The upper breastplate of a humanoid reception robot, behind its chest screen. Heights are from the floor; the body parts into front and rear covers in the plane through its middle.

- Body surface: half width 165 mm at 1,000 mm, 182 at 1,140 and 130 at 1,228; depth to the front 169, 147 and 68 mm.
- Below, it meets the chest cover on a curve that rises from 970 mm at the middle to 1,118 mm at the arms. Four ABS tongues, glued behind this seam, join the two covers.
- Shoulder axes lie at 1,140 mm, 16 mm behind the parting plane. Rings of 126 mm, glued on, cover the edges there.
- A neck collar, 200 mm wide and reaching 108 mm forward, fills the top.
- Two screen brackets, 56 mm apart outside, and the screen's leads come through near 1,066 mm. The screen's load mustn't reach this cover.
- Frame tabs for M3 screws at 1,051 mm, 30° either side of the front; on top of each shoulder two 2.9 mm tapping screws, at 1,215 and 1,232 mm, into a nylon strip glued under the rear cover's edge.
- Once the lower front cover is off and the screen is off its brackets, it comes off forward with the arms in place, together with the chest cover.
- 120 a year.

"Off forward with the arms in place" settles the outline. The armholes run out at the parting plane, so the cover never encloses an arm. The same direction serves as the mould's draw, with 2.6° of draft in the surface.

Vacuum forming suits a smooth cover more than 350 mm wide: one mould, and 3 mm ABS that is stiff enough between screws and needs no paint when the sheet is white. The 3 mm is the wall after forming. The cover has about 1.5 times the area of its front view, and the mould's sides beyond the trim stretch the sheet further. It must thus start above 3 × 1.5 = 4.5 mm, so the first forming takes 5 mm and its wall is measured; a 3 mm sheet would thin to less than 2 mm on average.

A window of 108 × 118 mm with 10 mm corners lets the brackets pass, with 26 mm free on either side. They thus carry the screen's load past the cover and into the frame.

The neck notch is an ellipse 0.4 mm larger than the collar all round, and the lower edge stands back by the same amount from the seam's middle, for an even 0.8 mm gap with the chest cover.

Six 3.4 mm holes take screws whose heads bear flat. Countersunk heads would wedge the ABS apart.

The part in CadQuery (millimetres):

```python
"""Yoke. The breastplate behind the screen."""

import cadquery as cq
import math

SIDES = (-1, 1)  # the robot faces -y: its right, then its left
CLEAR = {3: 3.4}  # clearance holes for metric screws
WALL, SEAM, LEAN = 3, 0.8, 0.046  # LEAN: 2.6 degrees of draft each way from the parting plane
TRUNK = [(156, 253, 246, 284, 2.9, 2.28), (166, 262, 256, 290, 2.9, 2.28), (180, 271, 266, 296, 2.9, 2.28), (200, 274, 267, 296, 2.9, 2.28), (235, 269, 257, 285, 2.95, 2.26), (290, 255, 239, 261, 3, 2.24),
         (360, 226, 210, 226, 3, 2.25), (440, 190, 177, 184, 3, 2.3), (520, 161, 154, 149, 2.95, 2.3), (600, 141, 143, 123, 2.9, 2.3),
         (680, 132, 145, 108, 2.85, 2.3), (760, 134, 153, 102, 2.77, 2.3), (840, 144, 162, 106, 2.7, 2.3), (920, 156, 168, 116, 2.65, 2.35),
         (1000, 165, 169, 128, 2.6, 2.5), (1075, 172, 162, 135, 2.5, 2.6), (1140, 182, 147, 134, 2.4, 2.65), (1180, 180, 126, 127, 2.3, 2.65),
         (1206, 167, 98, 116, 2.1, 2.5), (1228, 130, 68, 99, 2, 2.3), (1243, 80, 45, 72, 2, 2), (1253, 36, 26, 34, 2, 2)]
YOKE = [(-167, 976), (-119, 970), (-71, 976), (-17, 994), (16, 1012), (44, 1034), (71, 1060), (92, 1085), (112, 1118)]
ARMHOLE = [(135, 1087), (114, 1102), (102, 1140), (115, 1178), (135, 1192)]
SCREWS = {"yoke": (1051, 30)}
SHOULDER_SCREWS = ((1232, 83), (1215, 84.5))  # on top of each shoulder
COLLAR = dict(half=100, front=108)
NOTCH = (COLLAR["half"] + SEAM / 2, COLLAR["front"] + SEAM / 2)
CHEST_WINDOW = (108, 118, 1066)


class Skin:
    """A smooth skin through rows of level sections, and the solids that lie a given depth inside it."""

    def __init__(self, rows, lean=0.0):
        self.rows, self.lean = sorted(rows), lean
        pairs = list(zip(self.rows, self.rows[1:]))
        steps = [math.hypot(b[0] - a[0], max(abs(v - u) for u, v in zip(a[1:4], b[1:4]))) for a, b in pairs]
        rates = [[(v - u) / h for u, v in zip(a, b)] for (a, b), h in zip(pairs, steps)]
        self.slopes = [rates[0], *rates]
        self.run = [sum(steps[:k]) for k in range(len(steps) + 1)]
        for _ in range(30):  # settles to a cubic spline, whose curvature has no steps
            for k, (h, g) in enumerate(zip(steps, steps[1:])):
                self.slopes[k + 1] = [((3 * p - a) * g + (3 * q - b) * h) / (2 * (h + g)) for p, q, a, b in zip(rates[k], rates[k + 1], self.slopes[k], self.slopes[k + 2])]
            for end, near in ((0, 1), (-1, -2)):
                self.slopes[end] = [2 * p - a for p, a in zip(rates[end], self.slopes[near])]

    def on(self, s, turn):
        k = min(max(sum(r <= s for r in self.run) - 1, 0), len(self.rows) - 2)
        h = self.run[k + 1] - self.run[k]
        t = (s - self.run[k]) / h
        wa, wp, wb, wq = (1 + 2 * t) * (1 - t) ** 2, t * (1 - t) ** 2 * h, t * t * (3 - 2 * t), t * t * (t - 1) * h
        z, half, front, rear, full_front, full_rear = (wa * a + wp * p + wb * b + wq * q for a, b, p, q in zip(*self.rows[k:k + 2], *self.slopes[k:k + 2]))
        across, ahead = math.sin(math.radians(turn)), math.cos(math.radians(turn))
        deep, n = (front, full_front) if ahead > 0 else (rear, full_rear)
        r = (abs(across) ** n + abs(ahead) ** n) ** (-1 / n)
        return (half - self.lean * deep * abs(ahead) * r) * across * r, -deep * ahead * r, z

    def facing(self, s, turn):
        u, v = ([b - a for a, b in zip(self.on(s - e, turn - f), self.on(s + e, turn + f))] for e, f in ((0, 0.01), (0.01, 0)))
        n = (u[1] * v[2] - u[2] * v[1], u[2] * v[0] - u[0] * v[2], u[0] * v[1] - u[1] * v[0])
        return tuple(c / math.hypot(*n) for c in n)

    def point(self, s, turn, depth=0):
        return tuple(p - depth * n for p, n in zip(self.on(s, turn), self.facing(s, turn))) if depth else self.on(s, turn)

    def station(self, z, turn, depth=0):
        """How far up the rows the skin reaches the height z."""
        low, high = 0, self.run[-1]
        below, above = (self.point(s, turn, depth)[2] - z for s in (low, high))
        if below >= 0 or above <= 0:
            return low if below >= 0 else high
        while True:
            s = (low * above - high * below) / (above - below)
            miss = self.point(s, turn, depth)[2] - z
            if abs(miss) < 0.002:
                return s
            low, below, high, above = (s, miss, high, above * 0.8) if miss < 0 else (low, below * 0.8, s, miss)

    def level(self, z, turn, depth=0):
        return (*self.point(self.station(z, turn, depth), turn, depth)[:2], z)

    def seat(self, z, turn):
        """The plane that faces out of the skin at height z, turn degrees round from the front."""
        s = self.station(z, turn)
        normal = cq.Vector(*self.facing(s, turn))
        return cq.Plane(origin=self.point(s, turn), xDir=cq.Vector(0, 0, 1).cross(normal), normal=normal)

    def heights(self, z0, z1, depth, count):
        low, high = self.station(z0, 90, depth), self.station(z1, 90, depth)
        return [z0, *(self.point(low + (high - low) * k / count, 90, depth)[2] for k in range(1, count)), z1]

    def ring(self, z, depth=0, around=48):
        points = [cq.Vector(*self.level(z, 180 + 360 * k / around, depth)) for k in range(around)]
        return cq.Wire.assembleEdges([cq.Edge.makeSpline(points, periodic=True, parameters=list(range(around + 1)))])

    def solid(self, z0, z1, depth=0, count=12):
        rings = [self.ring(z, depth) for z in self.heights(z0, z1, depth, count)]
        return cq.Workplane(obj=cq.Solid.makeLoft(rings))


trunk = Skin(TRUNK, LEAN)


def beside(curve, gap):
    """The curve moved to its left."""
    ways = [(cq.Vector(*b) - cq.Vector(*a)).normalized() for a, b in zip([curve[0], *curve], [*curve[1:], curve[-1]])]
    return [(u - gap * way.y, z + gap * way.x) for (u, z), way in zip(curve, ways)]


# the left front quarter, whose outlines are seen from 45 degrees
view = cq.Plane(origin=(0, 0, 0), xDir=(1, 1, 0), normal=(1, -1, 0))
seam = beside(YOKE, SEAM / 2)
armhole = (
    cq.Workplane(view)
    .spline(ARMHOLE)
    .lineTo(170, ARMHOLE[-1][1])
    .lineTo(170, ARMHOLE[0][1])
    .close()
    .extrude(360)
)
quarter = cq.Workplane("XY", origin=(0, -SEAM / 2, -100)).box(400, 400 - SEAM / 2, 1500, centered=False)
quarter = quarter.translate((0, SEAM / 2 - 400, 0 ))
room = (
    cq.Workplane(view)
    .spline(seam)
    .lineTo(150, seam[-1][1])
    .lineTo(150, 1300)
    .lineTo(seam[0][0], 1300)
    .close()
    .extrude(360)
    .intersect(quarter)
    .cut(armhole)
    .mirror("YZ", union=True)
)

notch = cq.Workplane("XY", origin=(0, 0, 1170)).ellipse(*NOTCH).extrude(100)
chest_window = (
    cq.Workplane("XZ", origin=(0, -100, CHEST_WINDOW[2]))
    .rect(*CHEST_WINDOW[:2])
    .extrude(100)
    .edges("|Y")
    .fillet(10)
)
room = room.cut(notch).cut(chest_window)

piece = room.intersect(trunk.solid(940, 1246, 0, 22)).cut(trunk.solid(940, 1246, WALL, 22))

# For M3 screws and 2.9 mm tapping screws, whose heads bear flat on the ABS.
for z, turn in (SCREWS["yoke"], *SHOULDER_SCREWS):
    for side in SIDES:
        hole = (
            cq.Workplane(trunk.seat(z, side * turn))
            .workplane(offset=1)
            .circle(CLEAR[3] / 2)
            .extrude(-(WALL + 3))
        )
        piece = piece.cut(hole)

result = piece
```
